A moving platform needs a mark at the point about which it turns, so that a class can see the point stand still. That point is 66 mm above the platform's flat top, on its axis.

The platform is a disc 50 mm across and 12 mm thick. A peg 12 mm across and 3 mm high rises from its middle, and a 5.3 mm hole runs up through disc and peg. The underside of the disc can be reached with an angled driver: with the platform level, the bolt of the column below ends 54 mm under it. Teachers will sometimes take the mark off to put a specimen there, so it has to come away and go back without damage.

Students will knock it: allow 30 N sideways at the mark. The rest of the product is white. Fifty a year, for indoor use.

A 10 mm ball on a slim stem marks the point, in black PETG to stand out against white. It prints solid and upright without supports, so the sole comes off the bed flat.

The knock bends the stem across its layers. The stem tapers along a slightly hollow curve, from 15 mm at the root through 10 mm at mid-height to 6.5 mm under the ball. The highest stress, about 9.7 MPa, comes some 21 mm below the ball's centre: 30 × 21 / 65 mm³. I allow 17 MPa.

A 4.8 × 32 mm screw for plastics, driven from below, holds it and lets it come off. Its 4 mm pilot ends 22 mm above the sole, 2 mm past the screw's tip. The 35 mm foot keeps the needed pull low: 30 × 66 / 17.1 = 116 N stops it from tipping. The socket is 12.2 mm wide, 0.2 mm over the peg, and its conical roof prints unsupported.

The model, in CadQuery:

```python
"""Pointer. A slightly hollow cone on a flared foot, with the ball at the centre of rotation. A screw from below draws its flat sole onto the platform."""

import cadquery as cq

TAPPING_L = 32
PUSH = 0.2  # one print in another
LEAD = 0.5  # lead-in chamfers
EDGE = 0.4  # chamfer on edges that lie on the bed
BOSS_T = 12
DISC_T = BOSS_T
DISC_DROP = 66
PEG_D, PEG_H = 12, 3  # stands on the disc and centres the pointer's foot
TAPPING_PILOT_D = 4
TAPPING_ROOM = 2
POINTER_FOOT_D, POINTER_RIM_H, POINTER_FOOT_H = 35, 5, 9
STEM_ROOT_D, STEM_WAIST_D, STEM_TIP_D, STEM_BLEND, BALL_D = 15, 10, 6.5, 3, 10


foot, neck = POINTER_FOOT_D / 2, DISC_DROP - BALL_D / 4
root, tip = (STEM_ROOT_D / 2, POINTER_FOOT_H), (STEM_TIP_D / 2, neck)
socket, roof, pilot, end = (PEG_D + PUSH) / 2, PEG_H + LEAD, TAPPING_PILOT_D / 2, TAPPING_L - DISC_T + TAPPING_ROOM

side = (
    cq.Sketch()
    .segment(tip, (0, neck))
    .segment((0, 0))
    .segment((foot - EDGE, 0))
    .segment((foot, EDGE))
    .segment((foot, POINTER_RIM_H - LEAD))
    .segment((foot - LEAD, POINTER_RIM_H))
    .segment(root)
    .arc(root, (STEM_WAIST_D / 2, (POINTER_FOOT_H + neck) / 2), tip)
    .assemble()
    .vertices(cq.selectors.NearestToPointSelector((*root, 0)))
    .fillet(STEM_BLEND)
    .reset()
)

# The socket for the peg and the screw's pilot hole; their roofs are cones that print unsupported
bore = (
    cq.Workplane("XZ")
    .polyline([(0, 0), (socket + LEAD, 0), (socket, LEAD), (socket, roof), (pilot, roof + socket - pilot), (pilot, end), (0, end + pilot)])
    .close()
    .revolve(360, (0, 0, 0), (0, 1, 0))
)

pointer = (
    cq.Workplane("XZ")
    .placeSketch(side)
    .revolve(360, (0, 0, 0), (0, 1, 0))
    .union(cq.Workplane("XY", origin=(0, 0, DISC_DROP)).sphere(BALL_D / 2))
    .cut(bore)
)

result = pointer
```
